Seventy-five of these are needed a year, fifteen to each robot hand. Each is the plain bearing opposite the driven side of a finger joint. It stays fixed to the back of a servo while a printed plastic side plate swings round it by up to ±110°, at up to 390°/s, dry, under 30 N across the axis. Taking the servo's back as datum, there is a recess 8 mm across and 2.5 mm deep, then a plain 2.4 mm hole, 5 mm deep, for a 3 mm screw. The side plate lies from 2.5 to 6 mm above the datum and has a 12 mm reamed eye, chamfered 0.4 mm on the face toward the servo. Cable leads slide over the outside of the joint, so nothing may stand above the plate.

Dry sliding on printed plastic calls for a slippery material, and so low a load needs no ball bearing. The idler is turned from acetal.

Its running diameter is 11.92 mm, which leaves 0.08 mm in the eye. The load of 30 N spreads over 11.9 mm by about 2.7 mm of plain length between the chamfers, or 0.9 MPa. The body is 6 mm long and so ends level with the plate's outer face.

A pilot of 7.95 mm, 2 mm long, centres it in the servo. It stops 0.5 mm above the recess floor, so the broad face seats and keeps the idler square. Pilot and running face are turned in one chucking, so the eye runs true to the servo's axis.

The screw's head lies in a counterbore 6.5 mm wide and 3 mm deep, below the surface where the leads pass. Both ends have 0.4 mm chamfers.

CAD program (build123d, mm):

```python
"""Idler. Screwed to a servo's back; the side plate runs on it."""

from build123d import *

CLEAR = {1.6: 1.8, 2: 2.2, 2.5: 2.7, 3: 3.4, 4: 4.5, 5: 5.5, 6: 6.6}  # clearance holes by thread
LEAD_IN = 0.4
SERVO_Y = 11.5
SEAT_D = 8
SEAT_L = 2.5
BAR_Y = 14
CHEEK_T = 3.5
IDLER_D, IDLER_PLAY, IDLER_L, IDLER_SINK_D, IDLER_SINK = 12, 0.08, BAR_Y + CHEEK_T - SERVO_Y, 6.5, 3
IDLER_PILOT_D, IDLER_PILOT_L = SEAT_D - 0.05, SEAT_L - 0.5
UP = (Align.CENTER, Align.CENTER, Align.MIN)
DOWN = (Align.CENTER, Align.CENTER, Align.MAX)

with BuildPart() as idler:
    Cylinder((IDLER_D - IDLER_PLAY) / 2, IDLER_L, align=UP)
    Cylinder(IDLER_PILOT_D / 2, IDLER_PILOT_L, align=DOWN)
    chamfer(idler.edges().group_by(Axis.Z)[0] + idler.edges().group_by(Axis.Z)[-1], LEAD_IN)
    with Locations((0, 0, IDLER_L)):
        CounterBoreHole(CLEAR[3] / 2, IDLER_SINK_D / 2, IDLER_SINK)

result = idler.part
```
